A pipe crawler's left wheels are driven by a row of gears in a pocket in the body's side. This part shuts the pocket and carries the shafts' outer ends. x runs rearward from the front axle, z up, y outward from the joint face.

- Pocket: x -21 to 404, z -28 to 21, with an O-ring groove round it in the body.
- Axles at x 0, 150 and 300: ball bearings 35 x 10 that slide in, y 1.8 to 11.8, then two 17 x 25 x 4 seals each.
- A cup of 33 bore turns round each axle, y 16 to 22.
- Cross shaft at x 372: ball bearing 28 x 7 that slides in, y 1.9 to 8.9.
- Pins 8 h6 at x 37.5, 75, 112.5, 187.5, 225 and 262.5, to y 4.8; one at x 339.776, z -4.227, to y 8.8.
- Gears behind x 310 reach y 1.9.
- Loads: 1.4 kN per axle bearing, 1.3 kN per pin.
- 10 m of sewage; 150 a year.

Weight helps the crawler's grip, and brass machines well, so the cover is milled from C360 plate. Its wall is 6 mm thick and is held by 14 countersunk M4 screws.

Seven blind sockets of 8.04 mm take the pins and locate the cover. All pins enter at once, so each socket lies within a position of 0.02 mm, and all seven are bored in one clamping. The body's designer is asked to hold the pins to 0.02 mm too, measured at their outer ends. At worst that needs 0.02 + 0.02 = 0.04 mm of clearance, which the sockets give. Positions of 0.04 mm would need 0.08 mm, and some covers would not go on. Sockets of 8.08 mm would cure that too, but would let the cover shift twice as far on its pins. The six sockets in the straight row are 5 mm deep and leave 1 mm of wall, so nothing leaks past a pin. After chamfers at least 3.7 mm of each pin bears: 1,300 / (8 x 3.7) = 44 MPa at most.

Three stepped bosses hold the axle bearings and seals. The 32 mm snout leaves 3.5 mm of wall round the seals and runs 0.5 mm inside the turning cup. Bearing seats are 0.012 mm over size, so the rings slide in by hand, with 0.2 mm of float behind the axle bearings. Behind x 310 the floor is 2 mm deeper for the wider gears. Two M4 threads jack the cover off.

The part in FreeCAD (millimetres):

```python
"""Left cover. Here y is 0 in the middle of the body: the joint face lies at y = -47, and outward is -y."""

import FreeCAD as App
import Part
from FreeCAD import Vector
from math import acos, atan2, cos, degrees, sin, tan

WHEELBASE = 300
AXLE_X = [0, WHEELBASE / 2, WHEELBASE]
SCREW_D, SCREW_CLEARANCE = 4, 4.5
RING_SLIP = 0.012
END_FLOAT = 0.2
SUNK_HEAD = 2.24  # ISO 10642 head over the thread's diameter


def rect(u0, u1, v0, v1, radius):
    return [(u, v, radius) for u, v in ((u0, v0), (u1, v0), (u1, v1), (u0, v1))]


TRAIN_MODULE = 1.25
TRAIN_TEETH = 30
TRAIN_STEP = TRAIN_MODULE * TRAIN_TEETH
IDLER_X = [k * TRAIN_STEP for k in range(9) if k % 4]
CROSS_X = 372
CROSS_TEETH = 18
DRIVE_IDLER_TEETH = 34
TO_AXLE, TO_CROSS = (TRAIN_MODULE * (DRIVE_IDLER_TEETH + teeth) / 2 for teeth in (TRAIN_TEETH, CROSS_TEETH))  # from the drive idler
IDLER_DIP = acos((TO_AXLE ** 2 + (CROSS_X - WHEELBASE) ** 2 - TO_CROSS ** 2) / (2 * TO_AXLE * (CROSS_X - WHEELBASE)))
DRIVE_IDLER_X, DRIVE_IDLER_Z = WHEELBASE + TO_AXLE * cos(IDLER_DIP), -TO_AXLE * sin(IDLER_DIP)
IDLER_RISE = atan2(-DRIVE_IDLER_Z, CROSS_X - DRIVE_IDLER_X)
IDLER_PIN, IDLER_PIN_LENGTH, DRIVE_PIN_LENGTH, IDLER_PIN_Y = 8, 20, 24, 31.8
CASE_BEARING = (15, 28, 7)
AXLE_BEARING = (17, 35, 10)
AXLE_SEAL = (17, 25, 4)
AXLE_BEARING_Y = 49
NOSE_X = -35
BODY_TOP = 36
BODY_HALF = 47
COVER_T = 6
TAIL_X = 420
BOW_TOP, BOW_FOOT, KEEL = -19, 30, -46
COVER_SIDE = [(NOSE_X, BODY_TOP, 4), (NOSE_X, BOW_TOP, 4), (BOW_FOOT, KEEL, 10), (TAIL_X, KEEL, 4), (TAIL_X, BODY_TOP, 4)]
COVER_ROUND = 3
BOSSES, CROSS_PAD, CROSS_PAD_Y = [(42, 62), (32, 68)], (18, 7.5), 58.5  # diameter and end of each step; radii over cross shaft and drive idler
SNOUT_D, BOSS_Y = BOSSES[1]
CASE_HALF = 21
CASE_FOOT = -28
RIB_HALF = 6
COVER_RELIEF = 3.5


def reliefs(boss, corner):
    """The pockets between the ribs that carry idler pins and bearings."""
    ribs = [(x, boss if x in AXLE_X else RIB_HALF) for x in sorted(AXLE_X + IDLER_X)]
    return [rect(a + before, b - after, CASE_FOOT, CASE_HALF, corner) for (a, before), (b, after) in zip(ribs, ribs[1:])]


COVER_RELIEFS = reliefs(20, 5.5)
DRIVE_ROOM = rect(WHEELBASE + 10, 404, CASE_FOOT, CASE_HALF, 6.5)  # in the covers, for the wider gears
COVER_SCREW_AT = [(-22, 28.5), (-27, -12)] + [(x, z) for x in (*IDLER_X[::3], *IDLER_X[2::3], 337.5, 411) for z in (28.5, -36)]
JACK_AT = [(10, 28.5), (375, -36)]  # to jack a cover off
SOCKET_LEAD, SOCKET_D = 0.3, IDLER_PIN + 0.04  # each socket, like each pin, lies within a position of 0.02, so that the cover goes over all seven
DRIVE_SOCKET_DEPTH, SOCKET_DEPTH = IDLER_PIN_Y + DRIVE_PIN_LENGTH + END_FLOAT - AXLE_BEARING_Y, IDLER_PIN_Y + IDLER_PIN_LENGTH + END_FLOAT - BODY_HALF


# The cover is drawn lying down, with its height along y and outward along z, and stood up at the end.

def outline(corners, z):
    """A face at height z through corners (u, v, radius)."""
    turns = []
    for before, here, after in zip([corners[-1], *corners], corners, [*corners[1:], corners[0]]):
        corner, radius = Vector(here[0], here[1], z), here[2]
        a = (Vector(before[0], before[1], z) - corner).normalize()
        b = (Vector(after[0], after[1], z) - corner).normalize()
        half = a.getAngle(b) / 2
        middle = (a + b).normalize()
        turns.append((corner + a * (radius / tan(half)), corner + middle * (radius / sin(half) - radius), corner + b * (radius / tan(half))))
    edges = []
    for turn, following in zip(turns, [*turns[1:], turns[0]]):
        edges.append(Part.Arc(*turn).toShape())
        edges.append(Part.makeLine(turn[-1], following[0]))
    return Part.Face(Part.Wire(edges))


def bore(x, y, mouth, way, d, depth, sink=0):
    """The tools for a flat hole from height mouth, up (way 1) or down (way -1); sink: diameter of a countersink."""
    r, bevel = d / 2, (sink - d) / 2 if sink else 0
    axis = Vector(0, 0, way)
    tools = [Part.makeCylinder(r, depth - bevel, Vector(x, y, mouth + way * bevel), axis)]
    if sink:
        tools.append(Part.makeCone(sink / 2, r, bevel, Vector(x, y, mouth), axis))
    return tools


def polar(radius, angle):
    return Vector(radius * cos(angle), radius * sin(angle), 0)


def wrap(large, small, span):
    """What a belt encloses: a large round at the origin, and a small one on +X."""
    angle = acos((large - small) / span)
    a, b = polar(large, angle), polar(small, angle) + Vector(span, 0, 0)
    c, d = Vector(b.x, -b.y, 0), Vector(a.x, -a.y, 0)
    return Part.Face(Part.Wire([
        Part.makeLine(a, b),
        Part.Arc(b, Vector(span + small, 0, 0), c).toShape(),
        Part.makeLine(c, d),
        Part.Arc(d, Vector(-large, 0, 0), a).toShape(),
    ]))


def cover_bores():
    """The axle bearings' seats and the seals' bores; the cross shaft bearing's seat and the relief behind it."""
    seat_depth = AXLE_BEARING_Y + AXLE_BEARING[2] - BODY_HALF
    tools = []
    for x in AXLE_X:
        tools += bore(x, 0, BODY_HALF, 1, AXLE_BEARING[1] + RING_SLIP, seat_depth, AXLE_BEARING[1] + 1)
        tools += bore(x, 0, BOSS_Y, -1, AXLE_SEAL[1], BOSS_Y - BODY_HALF - seat_depth, AXLE_SEAL[1] + 0.8)
    tools += bore(CROSS_X, 0, AXLE_BEARING_Y, 1, CASE_BEARING[1] + RING_SLIP, CASE_BEARING[2], CASE_BEARING[1] + 0.8)
    tools += bore(CROSS_X, 0, AXLE_BEARING_Y + CASE_BEARING[2], 1, 24, 0.5)
    return tools


outer = BODY_HALF + COVER_T

plate = outline(COVER_SIDE, BODY_HALF).extrude(Vector(0, 0, COVER_T))
plate = plate.makeFillet(COVER_ROUND, [e for e in plate.Edges if e.CenterOfMass.z > outer - 0.01])

cross_pad = wrap(*CROSS_PAD, TO_CROSS).extrude(Vector(0, 0, CROSS_PAD_Y - outer))
cross_pad.rotate(Vector(0, 0, 0), Vector(0, 0, 1), 180 + degrees(IDLER_RISE))
cross_pad.translate(Vector(CROSS_X, 0, outer))

bosses = []
for d, end in BOSSES:
    for x in AXLE_X:
        boss = Part.makeCylinder(d / 2, end - outer, Vector(x, 0, outer))
        bosses.append(boss.makeChamfer(1, [e for e in boss.Edges if e.CenterOfMass.z > end - 0.01]))

cover = plate.multiFuse([cross_pad, *bosses]).removeSplitter()

pockets = [outline(relief, BODY_HALF).extrude(Vector(0, 0, COVER_RELIEF)) for relief in COVER_RELIEFS]
pockets.append(outline(DRIVE_ROOM, BODY_HALF).extrude(Vector(0, 0, AXLE_BEARING_Y - BODY_HALF)))
cover = cover.cut(pockets)

holes = cover_bores()
holes += bore(DRIVE_IDLER_X, DRIVE_IDLER_Z, AXLE_BEARING_Y, 1, SOCKET_D, DRIVE_SOCKET_DEPTH, SOCKET_D + 2 * SOCKET_LEAD)
for x in IDLER_X:
    holes += bore(x, 0, BODY_HALF, 1, SOCKET_D, SOCKET_DEPTH, SOCKET_D + 2 * SOCKET_LEAD)
for x, z in JACK_AT:
    holes += bore(x, z, outer, -1, SCREW_D, COVER_T)
for x, z in COVER_SCREW_AT:
    holes += bore(x, z, outer, -1, SCREW_CLEARANCE, COVER_T, SUNK_HEAD * SCREW_D)
cover = cover.cut(holes).removeSplitter()

result = cover.rotated(Vector(0, 0, 0), Vector(1, 0, 0), 90)
Part.show(result)
```
